Please design the upper half of a motor housing for a vertical lift module. The module hangs from this part. The lower half is 140 x 60 in plan and meets it at the motor's axis; take the middle of that plane as datum, x lengthways towards the front.

The motor is a 37 mm tube along x. A ridge on it, 11 wide with its top 21.5 above the axis, must stop 3 mm inside the rear face to set depth and angle. The lower half offers M5 threads at x = 0 and ±55, y = ±22.5, and 4 mm dowels at (-25, -24) and (25, 24). Two 12 mm motor clamps work upright at x = ±40, y = -22.

The machine's bracket takes four M5 on a 35 mm square with 7 mm centring sleeves. Each side takes two M5 of the same kind, 35 apart, 17.5 above the axis. A crash pushes the lower half lengthways with 7.7 kN. A type plate of 51 x 22 goes on top.

The crash load has to cross the joint between the halves. Six M5 screws at 5 Nm clamp with about 30 kN, and friction of 0.1 holds 3 kN of it. The two dowels take the other 4.7 kN and bring the halves back to the same place after service.

The part is milled from 6061-T6 bar. Its bore is roughed first and finished to 37 H7 together with the lower half, so the two stay a pair. At 24 mm high it leaves 5.5 mm of metal over the motor, or 4.9 mm under the type plate's 0.6 mm pocket. The pocket's corners are drilled out so that a square plate fits.

A notch 11.1 wide and 3 deep in the rear face takes the motor's ridge. The two 12 mm holes for the clamps go right through and break into the bore, so that the clamps can reach the motor. Four small pin holes near the ends take a fan or a cable holder.

The side holes run into the top ones: each side hole's 4.2 mm core ends 2.4 mm inside an M5 thread of the top face. Burrs there, or a side screw that is too long, would foul the bracket's screws. The drawing therefore calls for both threads to be deburred and limits the side screws to 9 mm below the face, which keeps them 1 mm clear of the bracket's screws. Both notes stand in the program, at the side holes.

The part in build123d (millimetres):

```python
"""Block top."""

import math
from build123d import *

PITCH = {2: 0.4, 3: 0.5, 4: 0.7, 5: 0.8, 6: 1.0, 8: 1.25}
CLEARANCE = {4: 4.5, 5: 5.5, 6: 6.6}
DRILL_POINT = 140
EDGE = 0.5
LEAD_IN = 0.7
GRID = 35  # four M5 on 35 x 35 in the top face and two, 35 apart, in each side, each under a 7 H7 seat for a centring sleeve
GRID_THREAD = 10
SLEEVE_D = 7
SLEEVE_SEAT = 1.6
DOWEL_D = 4
DOWEL_HOLE = 7
DOWEL_PLAY = 0.03
SLOT_PLAY = 0.1
BLOCK_L, BLOCK_W, HALF_H = 140, 60, 24
BORE_D = 37
TIE_PITCH_X, TIE_PITCH_Y, TIE_SEAT_D, TIE_SEAT = 55, 45, 10, 8
WEDGE_PITCH = 80
WEDGE_Y = -22
WEDGE_D = 12
PIN_PITCH_X, PIN_PITCH_Y = 104, 26
LABEL_L = 52
LABEL_W = 23
LABEL_DEPTH = 0.6
LABEL_RELIEF_D, LABEL_RELIEF_IN = 3, 0.5
DOWELS = [(-25, -24), (25, 24)]
NOTCH_DEPTH = 3
NOTCH_GAP = 0.3
RIDGE_W = 11
RIDGE_H = 8
RIDGE_TOP = 21.5
RIDGE_R = 2.5
DOWEL_PILOT = DOWEL_D - 0.2
LABEL_RELIEFS = [(a * (LABEL_L / 2 - LABEL_RELIEF_IN), b * (LABEL_W / 2 - LABEL_RELIEF_IN)) for a in (-1, 1) for b in (-1, 1)]
PINS = [(a * PIN_PITCH_X / 2, b * PIN_PITCH_Y / 2) for a in (-1, 1) for b in (-1, 1)]
TIES = [(i * TIE_PITCH_X, side * TIE_PITCH_Y / 2) for i in (-1, 0, 1) for side in (-1, 1)]
WEDGES = [(side * WEDGE_PITCH / 2, WEDGE_Y) for side in (-1, 1)]
GRID_PAIR = [-GRID / 2, GRID / 2]
BELOW = (Align.CENTER, Align.CENTER, Align.MAX)


def bore(d, depth):
    """A flat-bottomed hole at each of the current locations."""
    Cylinder(d / 2, depth, align=BELOW, mode=Mode.SUBTRACT)


def point_depth(d):
    return d / 2 / math.tan(math.radians(DRILL_POINT / 2))


def drilled(d, depth):
    """A blind hole that ends in the drill's point."""
    bore(d, depth)
    with Locations((0, 0, -depth)):
        Cone(0, d / 2, point_depth(d), align=BELOW, mode=Mode.SUBTRACT)


def core_depth(size, depth):
    return depth + 2 * PITCH[size]


def tapped(size, depth):
    """A blind thread with the rest of its core hole."""
    bore(size, depth)
    drilled(size - PITCH[size], core_depth(size, depth))


def grid_hole(depth=GRID_THREAD):
    """An M5 mounting thread under the seat of a centring sleeve."""
    bore(SLEEVE_D, SLEEVE_SEAT)
    tapped(5, depth)


def dowel_hole(d):
    bore(d, DOWEL_HOLE)
    drilled(DOWEL_PILOT, DOWEL_HOLE + 1)


def side_face(y):
    """The face at y that looks away from y = 0; its own x and y lie along the piece's x and z."""
    return Plane(origin=(0, y, 0), x_dir=(1 if y < 0 else -1, 0, 0), z_dir=(0, y, 0))


def half_section(*corners):
    """The outline through (x, diameter) corners, to be revolved about X."""
    with BuildSketch() as section:
        Polygon(*[(x, d / 2) for x, d in corners], align=None)
    return section.sketch


def stator_bore():
    end, mouth = BLOCK_L / 2, BORE_D + 2 * LEAD_IN
    return half_section((-end, 0), (-end, mouth), (-end + LEAD_IN, BORE_D), (end - LEAD_IN, BORE_D), (end, mouth), (end, 0))


with BuildPart() as top:
    with BuildSketch():
        plan = Rectangle(BLOCK_L, BLOCK_W)
        chamfer(plan.vertices(), EDGE)
    extrude(amount=HALF_H)
    chamfer(top.edges().filter_by(Plane.XY), EDGE)
    revolve(stator_bore(), Axis.X, mode=Mode.SUBTRACT)
    with Locations((0, 0, HALF_H)):
        with Locations(*TIES):
            bore(CLEARANCE[5], HALF_H)
            bore(TIE_SEAT_D, TIE_SEAT)
        with Locations(*WEDGES):
            bore(WEDGE_D, HALF_H)
        with Locations(*PINS):  # pin holes for a fan or a cable holder
            dowel_hole(DOWEL_D + DOWEL_PLAY)
        with GridLocations(GRID, GRID, 2, 2):
            grid_hole()
        Box(LABEL_L, LABEL_W, LABEL_DEPTH, align=BELOW, mode=Mode.SUBTRACT)
        with Locations(*LABEL_RELIEFS):
            bore(LABEL_RELIEF_D, LABEL_DEPTH)
    with BuildSketch(Plane.YZ.offset(-BLOCK_L / 2)):  # the stator's ridge stops in this notch, which also clocks it
        with Locations((0, RIDGE_TOP + NOTCH_GAP)):
            RectangleRounded(RIDGE_W + SLOT_PLAY, RIDGE_H, RIDGE_R, align=(Align.CENTER, Align.MAX))
    extrude(amount=NOTCH_DEPTH, mode=Mode.SUBTRACT)
    # Drawing notes: the side cores run into the top threads, so deburr both; side screws reach at most 9 below the face.
    with Locations(side_face(-BLOCK_W / 2), side_face(BLOCK_W / 2)):
        with Locations(*[(x, GRID / 2) for x in GRID_PAIR]):
            grid_hole()
    with Locations(*[Location((x, y, 0), (180, 0, 0)) for x, y in DOWELS]):
        dowel_hole(DOWEL_D + DOWEL_PLAY)

result = top.part
```
